- Joins the two halves of a boat hull along the inside of the keel in the bow, where they meet edge to edge.
- Datum: x from the transom, z from the base line, mm.
- It runs from a bulkhead's face at x = 4709 to a solid block at x = 5330.
- The hull's inside on the centre line rises from z = 537 to 594 over that length.
- Across, it is a shallow V aft, rising 8 at 13 from the centre. At the front it is steep, rising 14 at only 10 from the centre, and the hull is just 60 wide inside at its broadest.
- The halves are ASA sheet. One is bonded to the piece first, the other when the hull closes.
- Load: a 1 kN sideways knock on the forefoot. Wet outside, foam-filled inside.
- Four a year.

The seam needs a lap on the inside that bends with both keel and V. A strip of ASA, the hull's own plastic, bonds with the same adhesive and moves with it in warmth. It is formed hot to the inside of the keel, 2.9 mm thick.

It is 26 mm wide. Towards the front the sides climb steeply, and a much wider strip would fold up the walls of a space only 60 mm across. Each half still gets 13 mm of lap over 621 mm, about 8000 mm², so a 1 kN knock shears the bond by 0.12 MPa if it spreads over the whole length. A knock lands on less: if 50 mm of the lap takes it all, that is 650 mm² and 1.5 MPa, still well under the 5 MPa or more that a structural adhesive gives on ASA.

The glue line under it is 0.18 mm, because formed sheet gathers in the narrow bow and its inside is less even there. The ends stop 0.08 mm short of bulkhead and block, which leaves room for a film of adhesive.

The model, in build123d:

```python
"""Forefoot strap."""

import functools
from bisect import bisect
from math import radians, tan
from build123d import *

HULL_L = 5490
HULL_WALL = 5
HULL_W, WIDEST_X, PLAN_R = 205, 1750, 38500   # half width, where it lies, radius of the side in plan
DECK_Z, DECK_RISE = 903, 3.2            # crown of the after deck, its line carried on to the transom, and its rise in degrees
RAIL_Z, RAIL_RISE, RAIL_LEAN = 741, 2.5, 24   # the widest line lies in one plane, which rises forward and leans outward
DRAFT = 1.5
HULL_ROWS = [
    (0, 491, 864, 0, 1, 6, 3, 50, 62, 0.62, 0.74),
    (340, 468, 921, 0, 1, 6, 3, 80, 70, 0.60, 0.74),
    (400, 464, 930, 0, 1, 6, 3, 84, 70, 0.60, 0.74),
    (530, 457, 947, 0, 1, 6, 3, 36, 32, 0.59, 0.62),
    (730, 447, 953, 0, 1, 6, 3, 36, 32, 0.58, 0.62),
    (860, 441, 951, 0, 1, 6, 3, 44, 34, 0.58, 0.66),
    (1300, 424, 976, 0, 1, 7, 3, 46, 32, 0.56, 0.67),
    (2100, 415, 1020, 0, 1, 8, 3, 48, 32, 0.55, 0.70),
    (2550, 420, 1046, 0, 1, 9, 3, 52, 34, 0.54, 0.68),
    (2950, 430, 1076, 0, 1, 10, 3, 90, 78, 0.53, 0.50),
    (3300, 443, 1076, 0, 1, 12, 3, 84, 68, 0.52, 0.50),
    (3680, 461, 1076, 0, 1, 14, 3, 74, 52, 0.51, 0.50),
    (4200, 494, 1068, 0, 1, 18, 3, 70, 52, 0.50, 0.48),
    (4640, 526, 1059, 0, 1, 22, 3, 60, 48, 0.50, 0.46),
    (5035, 560, 1046, 50, 0.94, 25, 4, 50, 32, 0.50, 0.45),
    (5200, 576, 1032, 85, 0.90, 24, 5, 48, 28, 0.48, 0.45),
    (5275, 584, 1005, 110, 0.90, 22, 6, 52, 27, 0.46, 0.44),
    (5330, 589, 970, 135, 0.91, 20, 8, 62, 26, 0.44, 0.43),
    (5378, 593, 918, 165, 0.93, 18, 11, 72, 25, 0.43, 0.42),
    (5420, 597, 848, 200, 0.95, 16, 14, 74, 23, 0.42, 0.42),
    (5456, 600, 766, 236, 0.98, 14, 17, 66, 21, 0.42, 0.42),
    (5494, 603, 668, 272, 1, 12, 20, 32, 18, 0.42, 0.42),
]
LOFT_X = [0, 90, 175, 248, 305, 350, 388, 420, 450, 480, 512, 548, 590, 635, 680, 720, 755, 788, 820, 856, 900, 960, 1040, 1150, 1300,
          1500, 1750, 2000, 2220, 2400, 2540, 2650, 2750, 2850, 2950, 3070, 3210, 3360, 3510, 3660, 3820, 4000, 4200, 4400, 4590, 4750,
          4885, 4995, 5080, 5148, 5202, 5246, 5283, 5315, 5344, 5370, 5394, 5416, 5437, 5457, 5476, 5494]
GIRTH = [-0.02, 0.05, 0.14, 0.26, 0.4, 0.55, 0.7, 0.82, 0.92, 1, 1.05, 1.12, 1.22, 1.35, 1.5, 1.68, 1.86, 2, 2.14, 2.32, 2.5, 2.65, 2.78, 2.88, 2.95, 3.01]
EDGE_R, NOSE_R, ROOT_R = 26, 16, 32     # moulded radii of transom and troughs, nose and foot of the coamings
BOND = 0.08                             # film of adhesive at the strap's ends; the glue line under it is STEM_BOND
COAMING_TOP = 40
HATCH_X, HATCH_L, HATCH_W, HATCH_R = 1300, 490, 300, 50   # opening under the white lid
PORT_X, PORT_D = 2450, 170              # round deck opening for the cables
PLY = 9
BOW_BULKHEAD_X = 4700
LAP_T = 3
STEM_LAP_W, STEM_KNEE_X = 26, 5330      # the strap's width, and the face of the solid block at which it ends
STEM_BOND = 0.18
LAP_SPLIT = (60, 700)                   # x at which the transom's strap ends, and a height between keel and deck
BEAM_W = 110
BEAM_H = 86
BEAM_R = 35
BEAMS = ((634, 972), (2733, 1059))      # x and z of the rear and the front beam
SADDLE_T = 3
LOW = (Align.CENTER, Align.CENTER, Align.MIN)
UP, DOWN, FORE, AFT, PORT, STARBOARD = (Vector(*v) for v in ((0, 0, 1), (0, 0, -1), (1, 0, 0), (-1, 0, 0), (0, 1, 0), (0, -1, 0)))
DECK = Pos(0, 0, DECK_Z) * Rot(0, -DECK_RISE, 0)
PITCH = {3: 0.5, 4: 0.7, 5: 0.8, 6: 1, 8: 1.25, 10: 1.5, 12: 1.75, 16: 1.5, 20: 1.5, 22: 1.5}


def faired(x):
    """The row at x, on curves that pass through HULL_ROWS and never overshoot them."""
    k = min(max(bisect([r[0] for r in HULL_ROWS], x) - 1, 0), len(HULL_ROWS) - 2)

    def rate(i):
        i = min(max(i, 0), len(HULL_ROWS) - 2)
        a, b = HULL_ROWS[i], HULL_ROWS[i + 1]
        return [(v - u) / (b[0] - a[0]) for u, v in zip(a, b)]

    def slope(i):
        return [2 * p * q / (p + q) if p * q > 0 else 0 for p, q in zip(rate(i - 1), rate(i))]

    a, b = HULL_ROWS[k], HULL_ROWS[k + 1]
    h = b[0] - a[0]
    t = (x - a[0]) / h
    return [(1 + 2 * t) * (1 - t) ** 2 * u + t * (1 - t) ** 2 * h * p + t * t * (3 - 2 * t) * v + t * t * (t - 1) * h * q
            for u, v, p, q in zip(a, b, slope(k), slope(k + 1))]


def widest(x):
    """The widest line of the hull, which the side rail follows."""
    y = HULL_W - (x - WIDEST_X) ** 2 / (2 * PLAN_R)
    return Vector(x, y, RAIL_Z + x * tan(radians(RAIL_RISE)) + (y - HULL_W) * tan(radians(RAIL_LEAN)))


def skin(x, s):
    """A point of the port side: s is 0 at the keel, 1 at the widest line, 2 on the shoulder and 3 at the crown; three conics."""
    _, keel, crown, drop, share, deadrise, camber, knuckle, inset, bilge, shoulder = faired(x)
    w, mid = widest(x).Y * share, widest(x).Z - drop
    edge = Vector(x, w - inset, crown - (w - inset) * tan(radians(camber)))
    bend = Vector(x, w, edge.Z - knuckle)
    corners = [Vector(x, 0, keel), Vector(x, w, keel + w * tan(radians(deadrise))), Vector(x, w, mid), bend, (bend + edge) / 2, edge, Vector(x, 0, crown)]
    k = min(max(int(s), 0), 2)
    t, full = s - k, shoulder if k else bilge
    weights = ((1 - t) ** 2, 2 * t * (1 - t) * full / (1 - full), t * t)
    return sum((p * u for p, u in zip(corners[2 * k:], weights)), Vector()) / sum(weights)


def outward(x, s):
    return (skin(x, s + 0.001) - skin(x, s - 0.001)).cross(skin(x + 0.5, s) - skin(x - 0.5, s)).normalized()


@functools.cache
def faired_body(depth):
    """The port half of the faired hull, that deep under the skin; it runs a little past the centre plane."""
    middle = [skin(WIDEST_X * 2, s) for s in GIRTH]
    run = [sum((b - a).length ** 0.75 for a, b in zip(middle, middle[1:k + 1])) for k in range(len(GIRTH))]

    def square(x, y, z):
        """Both end sections are flat, and the transom has draft."""
        return Vector(x - depth if x else depth + y * tan(radians(2 * DRAFT)), y, z)

    sections = []
    for x in LOFT_X:
        end = x in (0, LOFT_X[-1])
        stations = [x if not end else x - depth * (1 - outward(x, s).X) if x else depth for s in GIRTH]
        points = [skin(station, s) - outward(station, s) * depth for station, s in zip(stations, GIRTH)]
        points += [Vector(p.X, -30, p.Z) for p in (points[-1], points[0])]
        if end:
            points = [square(x, p.Y, p.Z) for p in points]
        sections.append(Wire([Edge.make_spline(points[:-2], parameters=run), *Wire.make_polygon([*points[-3:], points[0]], close=False).edges()]))
    return Solid.make_loft(sections)


def facing(point, way, across=None):
    """A place whose z points along way."""
    return Location(Plane(Vector(point), x_dir=across and Vector(across), z_dir=Vector(way)))


def drill(holes):
    for h in holes:
        with Locations(facing(h["at"], h["along"])):
            Cylinder(h["d"] / 2, h["depth"], align=LOW, mode=Mode.SUBTRACT)
            if h.get("tap") is True:
                Cylinder((h["d"] - PITCH[h["d"]]) / 2, h["depth"] + 3 * PITCH[h["d"]], align=LOW, mode=Mode.SUBTRACT)
            if mouth := h.get("countersink"):
                Cone(mouth / 2, h["d"] / 2, (mouth - h["d"]) / 2, align=LOW, mode=Mode.SUBTRACT)


def beam_groove(grown, reach=260, start=40):
    """The trough across the deck in which a beam lies, about the beam's axis; it opens with draft toward the hull's side."""
    more = grown - start * tan(radians(DRAFT))
    with BuildPart() as groove:
        with BuildSketch(Plane((0, -start, BEAM_H), x_dir=FORE, z_dir=PORT)):
            RectangleRounded(BEAM_W + 2 * more, 3 * BEAM_H + 2 * more, BEAM_R + more)
        extrude(amount=start + reach, taper=-DRAFT)
    return groove.part


def hatch_outline(grown):
    """The big hatch in plan: its ends are swept back toward the sides for draft."""
    l, w = HATCH_L / 2 + grown, HATCH_W / 2 + grown
    back = w * tan(radians(2 * DRAFT))
    with BuildSketch() as outline:
        Polygon((-l, 0), (back - l, -w), (l - back, -w), (l, 0), (l - back, w), (back - l, w), align=None)
        fillet([v for v in outline.vertices() if abs(v.Y) > 1], HATCH_R + grown)
    return outline.sketch


@functools.cache
def hull_plug(depth):
    """The port half with transom, beam troughs and coamings, that deep under the skin: at depth 0 it is the shape of the mould."""
    with BuildPart() as plug:
        add(faired_body(depth))
        split(bisect_by=Plane.XZ, keep=Keep.BOTTOM)
        split(bisect_by=Plane((HULL_L - depth, 0, 0), z_dir=(1, tan(radians(4 * DRAFT)), 0)), keep=Keep.BOTTOM)
        with Locations(*[(x, 0, z) for x, z in BEAMS]):
            add(beam_groove(SADDLE_T + depth), mode=Mode.SUBTRACT)
        with BuildSketch(Plane(DECK).offset(-45)):
            with Locations((HATCH_X, 0)):
                add(hatch_outline(-depth))
            with Locations((PORT_X, 0)):
                Circle(PORT_D / 2 - depth)
            split(bisect_by=Plane.XZ, keep=Keep.BOTTOM)
        extrude(amount=45 + COAMING_TOP - depth)
        for x, reach, radius in ((0, 30, EDGE_R - depth), *[(x, BEAM_W, EDGE_R - depth) for x, _ in BEAMS], (HATCH_X, HATCH_L / 2 + 20, ROOT_R + depth),
                                 (PORT_X, PORT_D / 2 + 20, ROOT_R + depth), (HULL_L, 20, NOSE_R - depth)):
            side = max(plug.faces().filter_by(GeomType.BSPLINE), key=lambda f: f.area)
            fillet([e for e in side.edges() if abs((e @ 0.5).X - x) < reach and (e @ 0.5).Y > 1], radius)
    return plug.part


BED, STEM_BED = HULL_WALL + BOND, HULL_WALL + STEM_BOND   # how deep under the skin straps and blocks begin
STEM_LAP = (BOW_BULKHEAD_X + PLY + BOND, STEM_KNEE_X - BOND)
OVER_KEEL = (0, LAP_SPLIT[1])


def slab(xs, zs, width, mode=Mode.ADD):
    """A block across the centre plane, between two stations and two heights."""
    with Locations((xs[0], 0, zs[0])):
        Box(xs[1] - xs[0], width, zs[1] - zs[0], align=(Align.MIN, Align.CENTER, Align.MIN), mode=mode)


xs = STEM_LAP
zs = OVER_KEEL
holes = ()
width = STEM_LAP_W
bed = STEM_BED
set_back = 0

with BuildPart() as strap:
    slab(xs, zs, width)
    add(Pos(-set_back, 0, 0) * hull_plug(bed), mode=Mode.INTERSECT)
    add(hull_plug(BED + LAP_T), mode=Mode.SUBTRACT)
    mirror(about=Plane.XZ)
    drill(holes)

result = strap.part
```
